This is the fixed half of a pressure standard's measuring pair. A hardened steel piston floats and spins in it on gas alone, with no seal and no oil, and the pair must have an effective area of 1 cm².

The piston is 11.283 mm in diameter and is finished to suit the bore. At -95 kPa, leakage past it may let it sink by 4 mm a minute at most.

Outside, the part slides into a 26 mm bore in the housing. A 26 x 2 O-ring sits there in a groove 29.1 mm in diameter, 10 mm from the part's inner end, and must survive assembly. Plastic rings with a 13 mm bore clamp both end faces. Gas pressure reaches 3 bar, at 18 to 22 °C. Technicians take the pair apart and wipe it clean. Needed: 200 a year.

Leakage grows with the cube of the gap, so the gap comes first. A radial gap of 1 µm and a length of 36 mm would give πDh³(p₁² - p₂²)/(24µLpA) = 2.2 mm a minute at -95 kPa. Gas slip in so fine a gap would raise it to about 3.8 at 20 °C, inside the limit. At 18 °C the steel piston has shrunk by 0.06 µm more in radius than the carbide, and it would sink by about 4.4 mm a minute, 0.4 too fast. So the radial gap is 0.9 µm at 20 °C, and 0.96 µm at 18 °C. Slip's share of 1.6 goes with the square of the gap, so at 18 °C the piston sinks by 2.2 x 0.96³ + 1.6 x 0.96² = 3.4 mm a minute. The bore is 11.2847 mm. The piston's designer is asked for 11.2829 mm, which gives this gap and keeps the effective area at 1 cm².

Such a gap must not wear with spinning and wiping, so the part is tungsten carbide. It is pressed and sintered as a plain sleeve with grinding stock, diamond ground, and its bore is lapped. Its own piston is then finished to suit it.

The outside is 25.96 mm, a sliding fit in the housing, and squeezes the O-ring by 21 %. The inner end tapers by 1.5 mm in diameter over 1.5 mm. It enters the O-ring at 24.5 mm, smaller than the ring's 25.1 mm opening, so the ring is not cut. This taper is diamond ground like the outside, as a punch for it would need a thin, sharp rim that soon breaks.

Carbide edges chip, so both bore mouths have 0.3 mm chamfers. The outside edge of the outer end would chip in handling if it were left sharp, so it has a 0.3 mm chamfer too.

The model, in build123d:

```python
"""Cylinder."""

from math import pi, sqrt
from build123d import *

CYLINDER_D = 26
CYLINDER_PLAY = 0.04
CYLINDER_L = 36
CYLINDER_LEAD_IN = 1.5
AREA = 100
GAP = 0.0009  # radial, at 20 C; it opens as the steel piston cools
CYLINDER_BORE = 2 * sqrt(AREA / pi) + GAP
LAPPED_BREAK = 0.3  # chamfers of the pair


def turned(z, *steps, on=Plane.XY, mode=Mode.ADD):
    """Revolves, from z on, cylinders (diameter, to z) and cones (diameter, diameter, to z)."""
    points = [(0, z)]
    for *d, to in steps:
        points += [(d[0] / 2, z), (d[-1] / 2, to)]
        z = to
    with BuildSketch(Plane(on.origin, on.x_dir, -on.y_dir)) as section:
        Polygon(*dict.fromkeys(points + [(0, z)]), align=None)
    revolve(section.sketch, Axis(on.origin, on.z_dir), mode=mode)


def rims(piece, *places):
    """The round edges about the z axis at each (diameter, z)."""
    return [e for e in piece.edges().filter_by(GeomType.CIRCLE)
            if any(abs(2 * e.radius - d) < 0.001 and (e.arc_center - (0, 0, z)).length < 0.001 for d, z in places)]


outside = CYLINDER_D - CYLINDER_PLAY
with BuildPart() as cylinder:
    turned(0, (outside - CYLINDER_LEAD_IN, outside, -CYLINDER_LEAD_IN), (outside, -CYLINDER_L))
    Hole(CYLINDER_BORE / 2)
    chamfer(rims(cylinder, (CYLINDER_BORE, 0), (CYLINDER_BORE, -CYLINDER_L), (outside, -CYLINDER_L)), LAPPED_BREAK)

result = cylinder.part
```
